Inside a small servo, this plate carries the motor and the lower ends of the gear shafts; it rests at z -3.5 in a 37.6 x 17.2 mm pocket, with z from the case's top face and x from its middle, and a cover, 17.1 mm wide inside, fits over its edges and presses on it at z 1.86. It holds a 12 x 3 bearing (x -10.1, top -1.4, 210 N), a 3.5 x 2.2 bush (x 0.9, foot -3.45, 155 N), a 1.99 pin (x 10.05, foot 1.4, 30 N), a motor (x 9.6, pilot 5 x 1.5, screws M1.6 at y ±5.2, pinion 3.84 up to z 0.2) and a 9.5 square potentiometer (x -10.1, face -5.4, upper side of its screw ears -9.4, screws at y ±6.4), and clears screws at ±17.6, ±7.5 and -3.5, ±8. Wheels turn above it, 14.7 across at x 0.9 from z -1.15, 17.3 at x -10.1 from z 1.95 and 15.1 at x 10.05 from z 0.4, the latter hollow to 8.3 up to z 3.8, and it stops the output's 18-degree dog (radius 8.4, foot -1.15) at ±100 degrees with 1.6 N m; 100,000 a year.

So many seats at different heights suit one injection moulding in glass-filled nylon, made round its brass bush. The base is 2.1 mm thick.

The short pin stands almost over the motor's shaft, so a hood of 3.4 mm radius bridges the motor pinion and carries the pin's boss. Hood and boss fit inside the hollow wheel, and the hood is cut away where the first wheel meshes. At 30 N the pin presses on its 2.3 mm deep seat with about 7 MPa, so it needs no bush there.

The bearing is pressed 0.08 mm tight into a cup with 1 mm walls. Two bosses below take the potentiometer's screws.

Rails along both edges rise to 1.6 mm, pilot the cover and end in the lugs that stop the dog. Six pips on them crush under the cover, so that its rim still seats. Crush ribs locate the output end in the pocket and the motor locates the other, which stands 0.6 mm further back to clear the gate's vestige.

CAD program (CadQuery, mm):

```python
"""Gear plate."""

import math
import cadquery as cq


class Teeth:
    def __init__(self, module, count, shift):
        self.module = module
        self.count = count
        self.shift = shift

    @property
    def pitch_r(self):
        return self.module * self.count / 2

    @property
    def tip_r(self):
        return self.pitch_r + self.module * (1 + self.shift)


SHIFT = 0.4
WHEEL_1_SHIFT = -0.45  # leaves room for what the motor's pinion swells on its shaft
MOTOR_PINION, WHEEL_1 = Teeth(0.3, 10, SHIFT), Teeth(0.3, 48, WHEEL_1_SHIFT)  # wheel 1 drops straight past the short pin's boss
PINION_1, WHEEL_2 = Teeth(0.3, 12, SHIFT), Teeth(0.3, 49, -SHIFT)
PINION_2, WHEEL_3 = PINION_1, WHEEL_2  # both meshes span the same two pins
PINION_3, OUTPUT_WHEEL = Teeth(0.4, 13, SHIFT), Teeth(0.4, 42, -SHIFT)
STOP_ANGLE = 100
OUTPUT_X = -10.1
LONG_PIN_X = OUTPUT_X + OUTPUT_WHEEL.pitch_r + PINION_3.pitch_r
SHORT_PIN_X = LONG_PIN_X + WHEEL_3.pitch_r + PINION_2.pitch_r
MOTOR_X = LONG_PIN_X + WHEEL_1.pitch_r + MOTOR_PINION.pitch_r
DRAFT, RIB_DRAFT = 0.6, 1
LEAD_IN = 0.3
SMALL_LEAD_IN = 0.2
END_PLAY, RUNNING_PLAY = 0.1, 0.05  # at each end of a gear; on the diameter of a slip fit
GEAR_ROOM, FACE_ROOM = 0.15, 0.35  # round the tips of a wheel; between wheels that pass over each other
PILOT_PLAY, PROFILE_PLAY = 0.05, 0.15  # a side: against a moulded or milled face, and against an extruded one
PLASTIC_PRESS = 0.08
CRUSH_R = 0.3  # crush ribs
MIDDLE_L = 40
COVER_W = 20.3
SCREW_X, SCREW_Y = 17.6, 7.5
CORNERS = [(i * SCREW_X, j * SCREW_Y) for i in (-1, 1) for j in (-1, 1)]
TOP_SCREW_X, TOP_SCREW_Y = -3.5, 8
TOP_SCREWS = [(TOP_SCREW_X, j * TOP_SCREW_Y) for j in (-1, 1)]
M1_6_CLEAR_D = 1.7
POT_PILOT_D = 1.4
POT_PILOT_DEPTH = 4.1
PLATE_Z, PLATE_T = -3.5, 2.1  # the gear plate lies on a ledge in the aluminium
PLATE_TOP = PLATE_Z + PLATE_T
PIN_BORE = 2
BUSH_D = 3.5
GEAR_1_Z = -1.15
WHEEL_1_H = 1.2
HAT_DEPTH = 3.4
WHEEL_2_Z = GEAR_1_Z + WHEEL_1_H + FACE_ROOM
PINION_2_Z = WHEEL_2_Z + HAT_DEPTH
SHORT_PIN_Z = 1.4
LOWER_BEARING = (6, 12, 3)
LOWER_BEARING_Z = PLATE_TOP - LOWER_BEARING[2]
RING_T = 0.85
OUTPUT_COLLAR_D = 6.6
RING_RELIEF = 0.2  # keeps a shoulder off the other ring of its bearing
DOG_R = 8.4
DOG_ANGLE = 18
LUG_FACE = 180 - STOP_ANGLE - DOG_ANGLE / 2
CORNER_BOSS_R = 1.8
BOSS_WALL = 1
SHELF_XS = (-15.2, 5.5, 15.2)
MOTOR_PILOT_D = 5
MOTOR_SCREW_Y = 5.2
POT_Z, POT_SIDE, POT_H, POT_SCREW_Y = LOWER_BEARING_Z - BOSS_WALL, 9.5, 4.5, 6.4
POT_EAR_T = 0.5
END_WALL = 1.2
CHANNEL_D = 2.4
VOID_L = MIDDLE_L - 2 * END_WALL
POCKET_R = 1.6
PLATE_POCKET_W = 17.2
PLATE_L, PLATE_W = VOID_L - 2 * PILOT_PLAY, PLATE_POCKET_W - 2 * PILOT_PLAY
RAIL_Z, RAIL_Y, RAIL_GAP_ANGLE = 1.6, 6.4, 112  # rails along both edges pilot the cover; they are open from the lugs to that angle
HOOD_R, HOOD_ROOM_Z, HOOD_Z, PIN_BOSS_R = 3.4, 0.6, 1.8, 1.9
PIP_RS, PIP_H, PIP_Y = (0.35, 0.15), 0.3, 7.8  # on the rails: the cover's shelves crush them, so that its rim always seats
EDGE_RIB_XS = (-15, -6)  # crush ribs hold the plate's output end in the pocket, and the motor its other end
POT_BOSS_R = 1.8
GATE_ROOM = 0.6  # the motor end stands back, so that the gate's vestige clears the pocket's wall


def polar(r, degrees):
    return r * math.cos(math.radians(degrees)), r * math.sin(math.radians(degrees))


def level(z, x=0):
    return cq.Workplane("XY", origin=(x, 0, z))


def pad(x0, x1, width, radius, z=0):
    """A rectangle with round corners from x0 to x1, at height z."""
    middle = level(z, (x0 + x1) / 2)
    if not radius:
        return middle.rect(x1 - x0, width)
    return middle.rect(x1 - x0 - 2 * radius, width - 2 * radius).offset2D(radius)


def discs(places, radius, z=0):
    return level(z).pushPoints(places).circle(radius)


def corner_lobes(radius, z=0, corners=CORNERS):
    """A lobe round each case screw that runs out past the corner."""
    places = [(x + math.copysign(radius, x), y + math.copysign(radius, y)) for x, y in corners]
    return level(z).pushPoints(places).rect(2 * radius, 2 * radius).offset2D(radius)


def seat(x, d, mouth, floor, lead_in=LEAD_IN):
    """A round pocket about the upright through x, with a lead-in at its mouth."""
    inward = math.copysign(lead_in, floor - mouth)
    points = [(0, mouth), (d / 2 + lead_in, mouth), (d / 2, mouth + inward), (d / 2, floor), (0, floor)]
    return cq.Workplane("XZ", origin=(x, 0, 0)).polyline(points).close().revolve(360, (0, 0, 0), (0, 1, 0))


def sector(r0, r1, a0, a1, x=0, z=0):
    """Part of a ring about the upright through x, between two angles."""
    middle = (a0 + a1) / 2
    return (
        level(z, x)
        .moveTo(*polar(r0, a0))
        .lineTo(*polar(r1, a0))
        .threePointArc(polar(r1, middle), polar(r1, a1))
        .lineTo(*polar(r0, a1))
        .threePointArc(polar(r0, middle), polar(r0, a0))
        .close()
    )


def cones(places, radius, z, height, draft):
    """Round solids up or down from height z; they narrow with the draft, or widen if it is negative."""
    end_radius = radius - abs(height) * math.tan(math.radians(draft))
    cone = cq.Solid.makeCone(radius, end_radius, abs(height), cq.Vector(0, 0, 0), cq.Vector(0, 0, math.copysign(1, height)))
    return level(z).pushPoints(places).eachpoint(lambda place: cone.moved(place), True)


def drafted(outlines, height, draft):
    """Solids up or down from outlines with straight sides, with sharp corners; the draft is as for cones."""
    growth = -abs(height) * math.tan(math.radians(draft))
    solids = []
    for wire in outlines.wires().vals():
        end = wire.offset2D(growth, "intersection")[0].moved(cq.Location(cq.Vector(0, 0, height)))
        solids.append(cq.Solid.makeLoft([wire, end]))
    return cq.Workplane("XY").newObject(solids)


bearing_r, pin_boss_top, parting = LOWER_BEARING[1] / 2, PINION_2_Z - END_PLAY, PLATE_Z + LEAD_IN
rail_end, ends = SCREW_X - CORNER_BOSS_R - PILOT_PLAY, (-PLATE_L / 2, PLATE_L / 2 - GATE_ROOM)
motor_screws = [(MOTOR_X, way * MOTOR_SCREW_Y) for way in (-1, 1)]
pot_screws = [(OUTPUT_X, way * POT_SCREW_Y) for way in (-1, 1)]
pot_room, pot_ears = POT_SIDE + 2 * PROFILE_PLAY, POT_Z - POT_H + POT_EAR_T
cleared_h = pin_boss_top - PLATE_TOP + END_PLAY


def cleared(outlines):
    """The room above the outlines, to past the top of the plate."""
    return drafted(outlines, cleared_h, -DRAFT)


def cleared_round(x, radius):
    """The room above a disc on the floor, to past the top of the plate."""
    return cones([(x, 0)], radius, PLATE_TOP, cleared_h, -DRAFT)


# one outline fits the pocket below the deck and the cover above it, with a lead-in for each
plate = pad(*ends, PLATE_W, POCKET_R, parting).extrude(RAIL_Z - parting, taper=DRAFT)
plate = plate.faces(">Z").edges().chamfer(LEAD_IN)
plate = plate.union(drafted(pad(*ends, PLATE_W, POCKET_R, parting), -LEAD_IN, 45))
edge_ribs = [(x, way * (PLATE_POCKET_W / 2 + PLASTIC_PRESS / 2 - CRUSH_R)) for x in EDGE_RIB_XS for way in (-1, 1)]
plate = plate.union(discs(edge_ribs, CRUSH_R, parting).extrude(PLATE_TOP - parting))

# the top is cleared down to the floor, but for two rails between the cover's corner bosses; they end in the lugs that the dog meets
plate = plate.cut(cleared(pad(LONG_PIN_X - (PLATE_L + LONG_PIN_X) * 0, PLATE_L, 2 * RAIL_Y, 0, PLATE_TOP)))
plate = plate.cut(cleared_round(SHORT_PIN_X, WHEEL_2.tip_r + GEAR_ROOM))
plate = plate.cut(cleared_round(OUTPUT_X, bearing_r + GEAR_ROOM))
for way in (-1, 1):
    plate = plate.cut(cleared(pad(*sorted((way * rail_end, way * PLATE_L)), COVER_W, 0, PLATE_TOP)))
    plate = plate.cut(cleared(sector(bearing_r, 2 * bearing_r, *sorted((way * LUG_FACE, way * RAIL_GAP_ANGLE)), OUTPUT_X, PLATE_TOP)))
    plate = plate.cut(cleared(sector(OUTPUT_COLLAR_D / 2, DOG_R + GEAR_ROOM, *sorted((way * STOP_ANGLE, way * (180 - DOG_ANGLE / 2))), OUTPUT_X, PLATE_TOP)))
pip = cq.Solid.makeCone(*PIP_RS, PIP_H)
pips = level(RAIL_Z).pushPoints([(x, way * PIP_Y) for x in SHELF_XS for way in (-1, 1)])
plate = plate.union(pips.eachpoint(lambda place: pip.moved(place), True))

# hood over the motor pinion, with the short pin's boss; all is clear of wheel 1 from above
plate = plate.union(cones([(MOTOR_X, 0)], HOOD_R, PLATE_TOP, HOOD_Z - PLATE_TOP, RIB_DRAFT))
plate = plate.union(cones([(SHORT_PIN_X, 0)], PIN_BOSS_R, HOOD_Z, pin_boss_top - HOOD_Z, RIB_DRAFT))
plate = plate.cut(cleared_round(LONG_PIN_X, WHEEL_1.tip_r + GEAR_ROOM))

# underside: the lower bearing's cup, and bosses that flank the potentiometer
plate = plate.union(cones([(OUTPUT_X, 0)], bearing_r + BOSS_WALL, PLATE_Z, POT_Z - PLATE_Z, RIB_DRAFT))
plate = plate.union(cones(pot_screws, POT_BOSS_R, PLATE_Z, pot_ears - PLATE_Z, RIB_DRAFT))
plate = plate.cut(drafted(pad(OUTPUT_X - pot_room / 2, OUTPUT_X + pot_room / 2, pot_room, 0, POT_Z), -POT_H, -DRAFT))

# seats and holes
plate = plate.cut(seat(OUTPUT_X, 2 * bearing_r - PLASTIC_PRESS, PLATE_TOP, LOWER_BEARING_Z, GEAR_ROOM))
plate = plate.cut(discs([(OUTPUT_X, 0)], bearing_r - RING_T, LOWER_BEARING_Z).extrude(-RING_RELIEF))
plate = plate.cut(discs([(OUTPUT_X, 0)], OUTPUT_COLLAR_D / 2, POT_Z).extrude(BOSS_WALL))
plate = plate.cut(seat(MOTOR_X, MOTOR_PILOT_D + RUNNING_PLAY, PLATE_Z, HOOD_ROOM_Z))
plate = plate.cut(seat(SHORT_PIN_X, PIN_BORE, pin_boss_top, SHORT_PIN_Z, SMALL_LEAD_IN))
plate = plate.cut(discs(pot_screws, POT_PILOT_D / 2, pot_ears).extrude(POT_PILOT_DEPTH))
plate = plate.cut(discs([(LONG_PIN_X, 0)], BUSH_D / 2, PLATE_Z).extrude(PLATE_T))
plate = plate.cut(discs(motor_screws, M1_6_CLEAR_D / 2, PLATE_Z).extrude(PLATE_T))
plate = plate.cut(corner_lobes(CHANNEL_D / 2, PLATE_Z).extrude(PLATE_T))
top_slots = (
    level(PLATE_Z)
    .pushPoints([(x, y + math.copysign(M1_6_CLEAR_D / 2, y)) for x, y in TOP_SCREWS])
    .slot2D(2 * M1_6_CLEAR_D, M1_6_CLEAR_D, 90)
)
plate = plate.cut(drafted(top_slots, RAIL_Z - PLATE_Z, -DRAFT))

result = plate
```
